Back shell of a toy's hand remote, 400,000 a year. Datums: joint plane (depths backward), centreline, bottom edge.
- Front shell: 40.6 × 50 mm, side pockets to 46.4 wide; 4.2 mm screw spigots, 1 mm high, at ±15.2, 26 up and ±15, 6 up.
- Key board: back at -5.5, to be clamped; 1.8 mm pins at ±6.3, 43.6 up and ±10.3, 9.9 up.
- Three cells, 11.6 × 5.4 mm, in a row across, axis 2.8 deep, 19.5 up. Sprung contacts, 5.4 mm wide, rise from the board at ±9.3; falls must not crush them.
- Door: 23.5 × 25 mm, inner face 8.9 deep, centre 17.5 up; 4 mm hooks at ±6.5 reach 1.8 over its top, 7.5 to 8.8 deep. Its 6.3 mm boss ends 7.3 deep, 8.8 up, with an M2 × 5 screw, opened often.
- 3 mm lamp in the joint, pointing up from 47.
- Hangs on an 8 mm wide hook, 39 up. The remote's channel lamps are seen through the same opening.

The cells shape this part. They lie in a bay of 21 × 12 mm, with slots in its floor through which the contacts rise. Beside each contact stand two ribs, 16.6 mm from the opposite pair. The row is 16.2 mm long, so in a fall the cells land on the ribs after 0.4 mm at most, and do not crush the leaves. Chamfers lead the cells in. A toy must show which cells it takes and which way round, and a reversed cell can leak. So "3×LR44", "1.5V", + and − are engraved 0.3 mm deep in the floor between the slots, which leaves 0.8 mm under them. Seen from behind, + is on the right, at the key board's plus contact.

The door lies in a recess with 0.15 mm of gap. Two windows let its hooks reach behind the wall above. Its screw is opened often and would wear out a thread in plastic, so a steel M2 nut is pressed into a hexagon from inside. ISO 4032 allows nuts of 3.82 to 4.00 mm across flats. A plain hexagon of 3.94 mm would grip only the largest: the smallest would be 0.12 mm loose and could drop out inside, and the door would then no longer lock the cells in. So the hexagon is 4.05 mm wide and has a crush rib 0.15 mm high on each flat, which grips every nut by 0.07 to 0.25 mm.

Four posts clamp the key board onto the front shell's pins. Four wells take the case screws and the spigots. An 8.8 × 6 mm slot in the back hangs on the hook.

All this except the nut comes out of one ABS moulding with mostly 1.5 mm walls. The openings are laid out so that core and cavity form them without slides. But in open gaps the core's steel would be only 0.24 mm thick between the bay's wall and the two upper wells, and 0.4 mm between that wall and the two lower posts, and would soon break. So plastic fills these gaps wherever they are narrower than 0.8 mm.

The part in build123d (millimetres):

```python
"""Remote rear."""

import functools
import math
from bisect import bisect
from itertools import accumulate
from build123d import *

WALL, THIN, RIB, DRAFT, PLAY = 1.5, 1.3, 1.1, 1.0, 0.1
SIDES = (1, -1)
CLEAR_D = 2.2
BOSS_D = 4.2
WELL_D = 4.2
TUBE_D = 6.3
SEAT = 1.2
SPIGOT = 1.0
CORE_DRAFT = 0.6
LEAD_IN = 0.3
PCB = 1.0
HOOK_WIDE = 8
REMOTE = [(0, 14.5, 7, 7), (0.6, 18, 9.5, 9.5), (5, 20, 11, 10.5), (20, 20.3, 11, 10.5), (33, 18.7, 11, 10.5), (44, 15.3, 10.8, 10), (49, 12.5, 9, 8), (49.8, 6, 5, 4)]
REMOTE_FULL = (4.5, 4.5, 3.5)
POCKET_Z = (11, 22, 29)
POCKET_X = (22.4, 23.2)
POCKET_DEEP = 5.5
NUB_D = 9
STRAP_ROOTS = (8.4, 11)
KEY_BOARD_Y = -6.5
KEY_POSTS = [(s * x, z) for s in SIDES for x, z in ((6.3, 43.6), (10.3, 9.9))]
REMOTE_SCREWS = [(s * x, z) for s in SIDES for x, z in ((15.2, 26), (15, 6))]
LR44_D = 11.6
BAY = (21, 12)
BAY_Y = 2.8
BAY_Z = 19.5
MARK_WIDE, MARK_DEEP = 0.4, 0.3
MARKS = [("3xLR44", 0, 3.8, 0.6), ("1.5V", 0, -3.8, 0.6), ("-", -4.6, 0, 1), ("+", 4.6, 0, 1)]  # text, its middle in the bay seen from behind, and its grid
STROKES = {"3": "04 24 20 00, 02 22", "x": "01 23, 03 21", "L": "04 00 20", "R": "00 04 24 22 02, 12 20", "4": "04 02 22, 24 20", "1": "14 10", ".": "10 10",
           "5": "24 04 02 22 20 00", "V": "04 10 24", "+": "02 22, 11 13", "-": "02 22"}  # lines through points of a grid, 2 wide and 4 high
CELL_STOP_X, CELL_STOP_Y, CELL_STOP_GAP, CELL_STOP_LEAD = 8.3, 6, 6.2, 1  # face, top, room between and lead-in of the ribs that stop the row of cells
DOOR, DOOR_Y, DOOR_Z, DOOR_SEAT_Y, DOOR_SCREW = (23.5, 25), (8.9, 10.3), 17.5, 7.3, (0, 8.8)
DOOR_HOOKS, DOOR_HOOK_WIDE, DOOR_HOOK_ROOT, DOOR_HOOK_REACH = (-6.5, 6.5), 4, 2.2, 1.8
NUT_FLATS = 4
NUT_ROOM, CRUSH = 4.05, 0.15  # the nut's hexagon, and the height of the crush rib on each of its flats
NUT_Y = DOOR_SEAT_Y - THIN
CONTACT_WIDE = 5.4
CONTACT_X = 9.3
EMITTER_Z = 47
HOOK_SLOT, HOOK_SLOT_Z = (HOOK_WIDE + 0.8, 6), 39.2  # the channel lamps are seen through it
UPRIGHT = Plane((0, 0, 0), x_dir=(0, 0, 1), z_dir=(0, -1, 0))  # lofted upward, parted front from back
CUT = Mode.SUBTRACT


def at_y(y):
    """The plane at y, seen from the front: its points are (x, z), and it is extruded toward -y."""
    return Plane.XZ.offset(-y)


def cones(plane, spots, d, length, draft=CORE_DRAFT):
    """Round bosses or holes, d across at the plane, that widen by the draft."""
    grown, way = d + 2 * abs(length) * math.tan(math.radians(draft)), plane.z_dir * math.copysign(1, length)
    places = [Plane(plane.from_local_coords(spot), z_dir=way) for spot in spots]
    return [Solid.make_cone(d / 2, grown / 2, abs(length), p) if draft else Solid.make_cylinder(d / 2, abs(length), p) for p in places]


def bores(plane, spots, d, length, draft=0.0):
    """Holes with a lead-in."""
    return cones(plane, spots, d, length, -draft) + cones(plane, spots, d + 2 * LEAD_IN, math.copysign(LEAD_IN + 0.2, length), -45)


def outline(corners, grow=0.0):
    """A face through corners (x, y, radius)."""
    with BuildSketch() as sketch:
        turning = sum(a[0] * b[1] - a[1] * b[0] for a, b in zip(corners, corners[1:] + corners[:1]))
        Polygon(*[c[:2] for c in (corners if turning > 0 else corners[::-1])], align=None)
        for x, y, radius in corners:
            if radius:
                fillet(sketch.vertices().sort_by_distance((x, y, 0))[0], radius)
        if grow:
            offset(amount=grow)
    return sketch.sketch


def both_sides(half):
    return half + [(-x, *rest) for x, *rest in reversed(half)]


def evenly(points, count):
    """So many steps of one length along a line of points."""
    run = [0, *accumulate(math.dist(a, b) for a, b in zip(points, points[1:]))]
    spots = [(bisect(run, s := run[-1] * k / count) - 1, s) for k in range(1, count)]
    between = [tuple(u + (v - u) * (s - run[i]) / (run[i + 1] - run[i]) for u, v in zip(points[i], points[i + 1])) for i, s in spots]
    return [points[0], *between, points[-1]]


def smooth(rows, count=24):
    """Rounds the corners of a table of rows."""
    for _ in range(5):
        cuts = [tuple(u + (v - u) * t for u, v in zip(a, b)) for a, b in zip(rows, rows[1:]) for t in (0.25, 0.75)]
        rows = [rows[0], *cuts[1:-1], rows[-1]]
    return evenly(rows, count)


def inset(rows, wall):
    """The rows of a body that lies one wall inside."""
    size = [(hi - lo) / 4 + deep / 2 for _, lo, hi, deep in rows]
    first, last, moved = rows[0][0], rows[-1][0], []
    for k, (x, lo, hi, deep) in enumerate(rows):
        a, b = max(k - 1, 0), min(k + 1, len(rows) - 1)
        step = wall * (1 + math.cos(math.atan2(size[b] - size[a], rows[b][0] - rows[a][0]))) / 2
        moved.append((x + wall * (first + last - 2 * x) / (last - first), lo + step, hi - step, deep - step))
    return moved


def section(row, full, crest, side, lean, past):
    """Half an outline across a loft: from the parting over its crest and back, leaning in by the draft."""
    x, lo, hi, deep = row
    top, slope, fine = lo + (hi - lo) * crest, math.tan(math.radians(DRAFT)), []
    for k in range(201):
        across, rise = math.cos(k * math.pi / 200), math.sin(k * math.pi / 200) if 0 < k < 200 else 0
        high = (deep + past) * rise ** (2 / full[2]) - past
        half, power = (hi - top, full[1]) if across > 0 else (top - lo, full[0])
        fine.append((x - lean * slope * high, top + (half - slope * high) * math.copysign(abs(across) ** (2 / power), across), side * high))
    points = evenly(fine, 16)
    ways = [Vector(-lean * slope * way, -slope, side * way).normalized() * math.dist(*points[:2]) for way in SIDES]
    return Wire([Edge.make_spline([Vector(p) for p in points], ways, parameters=list(range(17)), scale=False), Edge.make_line(points[-1], points[0])])


def half_body(rows, full, plane, side, wall=0.0, crest=0.5):
    """A smooth solid on one side of a parting, through rows (place, low, high, depth). With a wall it is the room inside, and reaches past the parting."""
    rows = inset(rows, wall) if wall else rows
    first, last = rows[0][0], rows[-1][0]
    return Solid.make_loft([plane * section(r, full, crest, side, (2 * r[0] - first - last) / (last - first), max(wall / 2, 0)) for r in rows])


@functools.cache
def remote_body(side, wall=0.0):
    return half_body(smooth([(z, -w, w, front if side > 0 else back) for z, w, front, back in REMOTE]), REMOTE_FULL, UPRIGHT, side, wall)


def prism(plane, face, length, taper=0.0):
    """A face pushed out from a plane; a taper narrows it."""
    with BuildPart() as part:
        with BuildSketch(plane):
            add(face)
        extrude(amount=length, taper=taper)
    return part.part


def ring(corners, axis=Axis.Z):
    """A body of revolution through corners (x, z)."""
    with BuildPart() as part:
        with BuildSketch(Plane.XZ):
            add(outline([(*c, 0)[:3] for c in corners]))
        revolve(axis=axis)
    return part.part


def well_holes(plane, spots, way, spigot=SPIGOT, hole=CLEAR_D):
    """What is cut from a screw's well: a pilot for the boss, the hole in the seat, and the room for head and driver."""
    holes = cones(plane.offset(way * (spigot + SEAT)), spots, WELL_D, way * 30) + cones(plane, spots, hole, way * 4, 0)
    return holes + (cones(plane.offset(way * spigot), spots, BOSS_D + PLAY, -way * 2, 3) if spigot else [])


def emitter_bore():
    return ring([(0, EMITTER_Z - PLAY), (2, EMITTER_Z - PLAY), (2, EMITTER_Z + 1.1), (1.55, EMITTER_Z + 1.1), (1.55, 54), (0, 54)])


def pocket_room(side, grow=0.0):
    """The room in the two side pockets."""
    low, _, top = POCKET_Z
    corners = [(POCKET_X[0] - WALL + grow, top - WALL + grow, 0.5), (POCKET_X[0] - WALL + grow, low + WALL - grow, 0.5)]
    return prism(at_y(side), outline(both_sides(corners)), side * (POCKET_DEEP - WALL + grow + 1), DRAFT)


def twin_patches(x, z):
    """Two rounded oblongs between these limits, one on each side."""
    with BuildSketch() as sketch:
        with Locations([(s * sum(x) / 2, sum(z) / 2) for s in SIDES]):
            RectangleRounded(x[1] - x[0], z[1] - z[0], 0.5)
    return sketch.sketch


def remote_shell(side, panels, fittings):
    """Half of the remote's case, which is shaped like a back pack, with its side pockets, the roots of its straps and the nub round the emitter."""
    low, flap, top = POCKET_Z
    with BuildPart() as nub:
        add(ring([(0, EMITTER_Z + 1.5), (NUB_D / 2 + 1, EMITTER_Z + 1.5), (NUB_D / 2 - 1.5, EMITTER_Z + 4.3, 1), (0, EMITTER_Z + 4.4)]))
        split(bisect_by=Plane.XZ, keep=Keep.TOP if side > 0 else Keep.BOTTOM)
    with BuildPart() as room:
        add(remote_body(side, WALL))
        add(pocket_room(side))
        add(fittings, mode=CUT)
        with BuildSketch(at_y(side)):  # the emitter's seat
            with Locations((0, EMITTER_Z + 1)):
                Rectangle(6, 4.2)
        extrude(amount=side * 12, taper=-CORE_DRAFT, mode=CUT)
    with BuildPart() as part:
        add(remote_body(side))
        for panel in panels:
            add(panel)
        add(nub.part)
        add(prism(at_y(0), twin_patches(STRAP_ROOTS, (REMOTE[-1][0] - 1.4, REMOTE[-1][0] + 0.2)), side * 3, 2 * DRAFT))
        add(prism(at_y(0), outline(both_sides([(POCKET_X[0], top - 1, 1), (POCKET_X[0], low, 1.5)])), side * POCKET_DEEP, 2 * DRAFT))
        add(prism(at_y(0), outline(both_sides([(POCKET_X[1] - 0.5, top, 2), (POCKET_X[1], flap, 0.5)])), side * (POCKET_DEEP + 0.5), 2 * DRAFT))
        add(room.part, mode=CUT)
        add(emitter_bore(), mode=CUT)
        add(cones(Plane.XY.offset(EMITTER_Z - 3), [(0, 0)], 3.3, 3, 0), mode=CUT)
    return part.part


BAY_FLOOR = BAY_Y - LR44_D / 2 - PLAY


def bay(grow=0.0):
    with BuildSketch() as sketch:
        with Locations((0, BAY_Z)):
            Rectangle(BAY[0] + 2 * grow, BAY[1] + 2 * grow)
    return prism(at_y(BAY_FLOOR - grow), sketch.sketch, BAY_FLOOR - grow - DOOR_Y[0] - 0.5, -CORE_DRAFT)


def bay_marks():
    """The cells' type and direction, in straight strokes."""
    with BuildSketch() as sketch:
        for text, x, z, grid in MARKS:
            for k, letter in enumerate(text):
                left = x + (3.4 * k - 1.7 * (len(text) - 1) - 1) * grid
                for line in STROKES[letter].split(","):
                    points = [(left + int(u) * grid, z + (int(v) - 2) * grid) for u, v in line.split()]
                    for a, b in zip(points, points[1:]):
                        with Locations(((a[0] + b[0]) / 2, (a[1] + b[1]) / 2)):
                            Rectangle(math.dist(a, b) + MARK_WIDE, MARK_WIDE, rotation=math.degrees(math.atan2(b[1] - a[1], b[0] - a[0])))
    return sketch.sketch


def door_outline(grow=0.0):
    with BuildSketch() as sketch:
        with Locations((0, DOOR_Z)):
            RectangleRounded(DOOR[0] + 2 * grow, DOOR[1] + 2 * grow, 2 + grow)
    return sketch.sketch


DOOR_TOP = DOOR_Z + DOOR[1] / 2


def hook_windows():
    """The openings through which the door's hooks reach behind the wall."""
    with BuildSketch() as sketch:
        with Locations([(x, DOOR_TOP + DOOR_HOOK_REACH + 0.4) for x in DOOR_HOOKS]):
            Rectangle(DOOR_HOOK_WIDE + 0.6, DOOR_HOOK_ROOT + DOOR_HOOK_REACH + 1.2, align=(Align.CENTER, Align.MAX))
    return prism(at_y(DOOR_Y[0]), sketch.sketch, 2.5)


with BuildPart() as fittings:
    add(cones(at_y(-1), REMOTE_SCREWS, TUBE_D, -14))
    add(prism(at_y(DOOR_Y[0] - THIN), door_outline(RIB), -4))
    add(cones(at_y(NUT_Y - 2.4), [DOOR_SCREW], NUT_FLATS + 3.6, -3))
    add(cones(at_y(NUT_Y), [DOOR_SCREW], TUBE_D + 0.3 + 2 * RIB, -3))
    with BuildSketch(at_y(-1)):  # fills the gaps between the upper wells and the bay, where the core's steel would be too thin
        with Locations([(x - math.copysign(3, x), z - 0.5) for x, z in REMOTE_SCREWS if z > BAY_Z]):
            Rectangle(2.2, 3)
    extrude(amount=-14, taper=-CORE_DRAFT)
with BuildPart() as posts:
    add(cones(at_y(KEY_BOARD_Y + PCB), KEY_POSTS, 3.7, -14.6))
    with BuildSketch(at_y(BAY_FLOOR - RIB)):  # fills the gaps between the lower posts and the bay likewise
        with Locations([(x, z + 1.5) for x, z in KEY_POSTS if z < BAY_Z]):
            Rectangle(2.4, 3)
    extrude(amount=-13, taper=-CORE_DRAFT)
with BuildPart() as cell_stops:  # two ribs beside each contact: in a fall the cells land on them, and do not crush the leaf
    end = (BAY[0] + RIB) / 2
    with BuildSketch(at_y(BAY_FLOOR)):
        with Locations((0, BAY_Z)), GridLocations(CELL_STOP_X + end, CELL_STOP_GAP + THIN, 2, 2):
            Rectangle(end - CELL_STOP_X, THIN)
    extrude(amount=BAY_FLOOR - CELL_STOP_Y, taper=CORE_DRAFT)
    chamfer(cell_stops.edges().filter_by(Axis.Z).group_by(Axis.Y)[-1].filter_by(lambda e: abs(e.center().X) < CONTACT_X), CELL_STOP_LEAD)
with BuildPart() as part:
    add(remote_shell(-1, [], fittings.part))
    add(posts.part)
    add(bay(RIB))
    add(bay(), mode=CUT)
    add(cell_stops.part)
    add(prism(at_y(DOOR_Y[0]), door_outline(0.15), -4), mode=CUT)
    with BuildSketch(at_y(BAY_FLOOR + 0.5)):  # the contacts come up through the floor
        with Locations([(s * (BAY[0] / 2 - 1.8), BAY_Z) for s in SIDES]):
            Rectangle(3.5, CONTACT_WIDE + 0.6)
    extrude(amount=3, mode=CUT)
    floor = Plane((0, BAY_FLOOR - MARK_DEEP, BAY_Z), x_dir=(-1, 0, 0), z_dir=(0, 1, 0))  # seen from behind
    add(prism(floor, bay_marks(), 2 * MARK_DEEP), mode=CUT)
    add(well_holes(at_y(0), REMOTE_SCREWS, -1), mode=CUT)
    add(cones(at_y(KEY_BOARD_Y + PCB), KEY_POSTS, 1.9, -12, -CORE_DRAFT), mode=CUT)
    add(cones(at_y(DOOR_SEAT_Y), [DOOR_SCREW], TUBE_D + 0.3, -2), mode=CUT)
    add(bores(at_y(DOOR_SEAT_Y), [DOOR_SCREW], CLEAR_D, 2), mode=CUT)
    for y, long, taper in ((NUT_Y, 2, 0), (NUT_Y - 2, 0.5, -30)):  # the nut is pressed in from inside
        with BuildSketch(at_y(y)):
            with Locations(DOOR_SCREW):
                RegularPolygon(NUT_ROOM / 2, 6, major_radius=False)
                if not taper:  # a crush rib on each flat grips small nuts too
                    with PolarLocations(NUT_ROOM / 2, 6, 30):
                        RegularPolygon(CRUSH, 4, mode=CUT)
        extrude(amount=long, taper=taper, mode=CUT)
    add(hook_windows(), mode=CUT)
    with BuildSketch(at_y(DOOR_Y[0] - 2)):
        with Locations((0, HOOK_SLOT_Z)):
            RectangleRounded(*HOOK_SLOT, 0.5)
    extrude(amount=-5, mode=CUT)

result = part.part
```
